Between a transformer's hot resin block and the wiring room below it, this part keeps the heat away from the connectors. It fills the case's section, 277 × 245 mm inside, narrowing to 274 mm over the rear 16.5 mm, and has 12 mm of room between the block and a steel plate. Measured from the section's centre, eight leads pass at 57 mm to each side and 90 mm to front and rear, and at 45 and 103 mm; the front four are 5.5 mm thick, the rear four 6.5 mm. It goes in along the case, past nuts 4.8 mm high on the front wall at 126 mm to each side, and past a 25.4 mm stud on the back wall with a bracket that spans 68 to 102 mm to one side. The hot face reaches about 117 °C. Each year takes 2,000.

Only insulation is asked for, with no load, so a light foam sheet is enough. Polyisocyanurate stands 150 °C, where common polystyrene would soften. Foaming it in the case would need masking round eight leads; a die cuts the sheet, its notches and its holes in one stroke.

I choose 8 mm, which leaves 4 mm of the room for the plate's grommets and the uneven level of the poured block. With about 50 K across it and 0.025 W/m K, the sheet passes some 11 W over its whole area.

The outline follows the case without play, as the soft rim crushes to fit. Each hole has its lead's own diameter, so little warm air gets by. Two front corners are cut away from 118 mm outward and about 6.6 mm deep, to pass the nuts. A notch 38 mm wide and 28 mm high at the rear passes the stud and its bracket.

The part in build123d (millimetres):

```python
"""Heat barrier. Covers the potting; its rim crushes to suit the can."""

from collections import namedtuple
from build123d import *

WIDTH = 280
DEPTH = 248
STAND_OFF = 57  # air space between wall and back
SHEET = 1.5
BEND_R = 3  # inside radius of the case's folds
PAN_PLAY, PAN_DEPTH_PLAY = 0.45, 0.6  # each side of the screwed pans, for the folds' scatter and the paint
MID_Z = STAND_OFF + DEPTH / 2
INNER_W, INNER_D = WIDTH - 2 * SHEET, DEPTH - 2 * SHEET
BACK_FLANGE = 18  # spot welded to the wrapper, along the wiring compartment too
PAN_W, PAN_D = INNER_W - 2 * PAN_PLAY, INNER_D - 2 * PAN_DEPTH_PLAY
COVER_SCREW_Y = 126
NUT_NOTCH_Y, NUT_NOTCH_H = COVER_SCREW_Y - 8, 6  # heat barrier and barrier plate go in past the cover's nuts
PACKET = 1.1
PACKETS = 115
STACK = PACKET * PACKETS
PRIMARY_WIRE, SECONDARY_WIRE = (4.5, 2.8), (5.6, 2)  # enamelled aluminium, wide and thick
SECONDARY_STRANDS = 2  # side by side, in four layers of nine turns
STACK_PLAY = 1.75  # in the tube, front and back: room to lace a stack that is 2.7% loose
BUILD = {"tube": 3, "inner secondary": 10, "paper": 0.5, "outer secondary": 10, "barrier": 4, "primary": 20, "wrap": 0.5}
TAP_Y, TAP_LEGS, TAP_WRAP_T = 14, 2, 0.4
TAP_HUMP = PRIMARY_WIRE[1] + 2 * TAP_WRAP_T  # on the front head, outside the windows; drawn along the whole coil
TAIL_Y = 7
LOW_EXIT, HIGH_EXIT = (57, 90), (45, 103)  # across and outward from the coil's axis; clear of strap, stud, keys and wedges
H_LEAD_D, X_LEAD_D = 5.5, 6.5
FOAM_T = 8  # cut from sheet and not foamed in the can
STUD_L = 25.4
STRAP_W = 16
STRAP_Y = 76  # inside band and sling; one seam across the yoke's edge earths every sheet, and closes no turn round the flux
HOOK_W, HOOK_SLOT = 34, 10  # the strap runs beside the stud, and hooks round it as the core goes home
STRAP_OFFSET = (STRAP_W + HOOK_SLOT) / 2
HOOK_OFFSET = STRAP_OFFSET - (HOOK_W - STRAP_W) / 2
STUD_Y = STRAP_Y + STRAP_OFFSET
STUD_NOTCH_Y, STUD_NOTCH_W, STUD_NOTCH_H = STUD_Y - HOOK_OFFSET, HOOK_W + 4, STUD_L + 2


def under(layer):
    """Build of the coil inside that layer."""
    names = list(BUILD)
    return sum(BUILD[name] for name in names[: names.index(layer)])


def turn_height(layer, wire, outermost):
    """From the coil's axis to the middle of a winding's first or last layer, at the coil's head."""
    inside = STACK / 2 + STACK_PLAY + under(layer)
    return inside + (BUILD[layer] - wire[1] / 2 if outermost else wire[1] / 2)


def on_head(end, x, across, height):
    """A point on that end's head and side of the coil, from the coil's middle."""
    return Vector(x, end.side * across, height).rotate(Axis.X, end.head)


WireEnd = namedtuple("WireEnd", "head side y height exit wire wires lead")
FRONT_HEAD, BACK_HEAD = 0, 180
LAST_LAYER = turn_height("primary", PRIMARY_WIRE, True)
H_ENDS = [
    WireEnd(FRONT_HEAD, -1, 0, turn_height("primary", PRIMARY_WIRE, False), LOW_EXIT, PRIMARY_WIRE, 1, H_LEAD_D),
    WireEnd(FRONT_HEAD, -1, TAP_Y, LAST_LAYER + TAP_WRAP_T, HIGH_EXIT, PRIMARY_WIRE, TAP_LEGS, H_LEAD_D),
    WireEnd(FRONT_HEAD, 1, TAP_Y, LAST_LAYER + TAP_WRAP_T, LOW_EXIT, PRIMARY_WIRE, TAP_LEGS, H_LEAD_D),
    WireEnd(FRONT_HEAD, 1, 0, LAST_LAYER + TAP_HUMP, HIGH_EXIT, PRIMARY_WIRE, 1, H_LEAD_D),
]
X_ENDS = [
    WireEnd(BACK_HEAD, side, TAIL_Y, turn_height(layer, SECONDARY_WIRE, finish), way_out, SECONDARY_WIRE, SECONDARY_STRANDS, X_LEAD_D)
    for layer, way_out in (("inner secondary", LOW_EXIT), ("outer secondary", HIGH_EXIT))
    for side, finish in ((1, False), (-1, True))
]
LEADS = [(at.Y, MID_Z + at.Z, end.lead) for end in H_ENDS + X_ENDS for at in [on_head(end, 0, *end.exit)]]


def holes(planes, diameter, depth=SHEET):
    """Holes that go into the faces at these planes."""
    with BuildSketch(*planes) as hole:
        Circle(diameter / 2)
    extrude(hole.sketch, -depth, mode=Mode.SUBTRACT)


def can_section():
    """The room inside wrapper and back, across the potted zone."""
    with BuildSketch(Plane.YZ) as section:
        with Locations((0, BACK_FLANGE - DEPTH / 2)):
            Rectangle(INNER_W, DEPTH - SHEET - BACK_FLANGE, align=(Align.CENTER, Align.MIN))
            Rectangle(INNER_W - 2 * SHEET, BACK_FLANGE - SHEET, align=(Align.CENTER, Align.MAX))
        rows = section.vertices().group_by(Axis.Y)
        fillet(rows[0] + rows[-1], BEND_R)
    return section.sketch


def passing_notches(width=PAN_W):
    """Let heat barrier and barrier plate go in past the earth stud, its strap and the cover's nuts."""
    with BuildSketch(Plane.YZ) as notches:
        with Locations((STUD_NOTCH_Y, -PAN_D / 2)):
            RectangleRounded(STUD_NOTCH_W, 2 * STUD_NOTCH_H, BEND_R)
        with GridLocations(width, 0, 2, 1), Locations((0, PAN_D / 2)):
            Rectangle(width - 2 * NUT_NOTCH_Y, 2 * NUT_NOTCH_H)
    return notches.sketch


with BuildPart() as part:
    extrude(can_section(), FOAM_T)
    extrude(passing_notches(), FOAM_T, mode=Mode.SUBTRACT)
    for y, z, lead in LEADS:
        holes([Plane((FOAM_T, y, z - MID_Z), z_dir=(1, 0, 0))], lead, FOAM_T)

result = part.part
```
